- Two jobs on a joint's fast shaft: hold the motor encoder's magnet ring, and clamp the rear ball bearing.
- Datum: the shaft's rear end, z = 0, front positive.
- Shaft: M20 × 0.5 thread to z 2.9, then a ground 19.99 journal.
- The bearing's inner ring begins at z 4.2, with a 0.3 shim, 24 outside, before it. Tightening torque 4 N·m.
- Magnet ring 43.2 × 54.6 × 3, from z −3 to 0; the sensor's gap is 0.4, set by the shim.
- Inside it a slower disc turns, 36 across, up to z −1.
- A fixed sheet with a 25 hole lies at z 1.7 to 2.2.
- 3,030 rpm.
- 2,000 a year.

Making the encoder's carrier the ring nut as well saves a part and some length. It also means the thread takes real load: 4 N·m gives about 4,000 / (0.15 × 20.75) = 1.3 kN. Over 2.2 mm of fine thread that is under 20 MPa, easy for 7075-T6.

A thread centres poorly, and an encoder ring must run true. So the bore continues past the thread as a plain 20.01 and finds the ground journal.

The hub is 23 across, which passes the fixed sheet with 1 mm all round and presses on the shim. Behind the sheet a 1.2 disc spreads to 54.6 and backs the magnet ring. A 43.16 rim, 2 high, centres the ring for bonding, and its 40 bore clears the slower disc by 2 mm.

Two 2.5 holes on a 34 circle take a pin spanner. All the rest is turning from bar.

The model, in build123d:

```python
"""Motor ring carrier. Here z = 0 is the rim's rear end, 2 behind the shaft's rear end; front is positive."""

from math import cos, radians, sin
from build123d import *

HEAD_H = 1.5
COVER_H = 25
Z_COVER = HEAD_H
Z_HOUSING = Z_COVER + COVER_H
GLUE_PLAY = 0.04
TRUE_PLAY = 0.01
LEAD, BREAK, SEAM = 0.3, 0.2, 0.1
PILOT_H = 1.5
B6804 = (20, 32, 7)
NUT_D = 20
NUT_PIN_D = 2.5
NUT_PIN_PCD = 34
NUT_PIN_ANGLES = (90, 270)
Z_FLOOR = Z_HOUSING - PILOT_H
RETAINER_T = 2
Z_REAR_BEARING = Z_FLOOR + RETAINER_T
SHIELD_T = 0.5
Z_SHIELD = Z_FLOOR - SHIELD_T
READER_POST_H = 6
READER_T = 1.2
Z_READER = Z_SHIELD - READER_POST_H - READER_T
CHIP_H = 0.9
READING_GAP = 0.4
Z_RINGS = Z_READER + READER_T + CHIP_H + READING_GAP
MOTOR_RING, OUTPUT_RING = (43.2, 54.6, 3), (23, 36, 1)  # bore, outside, thickness
MOTOR_SHIM = (B6804[0], 24, 0.3)
Z_SHAFT, Z_MOTOR_CARRIER, Z_NUT_FACE = Z_RINGS + MOTOR_RING[2], Z_RINGS + 1, Z_REAR_BEARING - MOTOR_SHIM[2]
ROUND = "round"
MOTOR_CARRIER = dict(
    bore=[(NUT_D + TRUE_PLAY, Z_NUT_FACE, BREAK), (NUT_D + TRUE_PLAY, Z_SHAFT), (OUTPUT_RING[1] + 4, Z_SHAFT), (OUTPUT_RING[1] + 4, Z_MOTOR_CARRIER, BREAK)],
    rear=[(MOTOR_RING[0] - GLUE_PLAY, Z_MOTOR_CARRIER, LEAD), (MOTOR_RING[0] - GLUE_PLAY, Z_SHAFT), (MOTOR_RING[1], Z_SHAFT, SEAM)],
    front=[(MOTOR_RING[1], Z_SHIELD - 0.5, BREAK), (23, Z_SHIELD - 0.5), (23, Z_NUT_FACE, BREAK)])


def half_section(corners, datum=0):
    """The sketch of a turned piece, with the height datum as its z = 0."""
    if isinstance(corners, dict):
        corners = [corner for run in corners.values() for corner in run]
    with BuildSketch(Plane.XZ) as section:
        Polygon(*[(d / 2, z - datum) for d, z, *_ in corners], align=None)
        for d, z, *edge in corners:
            if edge:
                corner = section.vertices().sort_by_distance((d / 2, z - datum))[0]
                (fillet if ROUND in edge else chamfer)(corner, edge[0])
    return section.sketch


def on_circle(pcd, angles):
    return [(pcd / 2 * cos(radians(a)), pcd / 2 * sin(radians(a))) for a in angles]


def places(pcd, angles, z=0, from_below=False):
    """Places on a bolt circle, facing up or down."""
    return [Pos(x, y, z) * Rot(180 * from_below, 0, 0) for x, y in on_circle(pcd, angles)]


with BuildPart() as carrier:
    revolve(half_section(MOTOR_CARRIER, Z_MOTOR_CARRIER), Axis.Z)
    with Locations(places(NUT_PIN_PCD, NUT_PIN_ANGLES)):  # for a pin spanner
        Hole(NUT_PIN_D / 2)

result = carrier.part
```
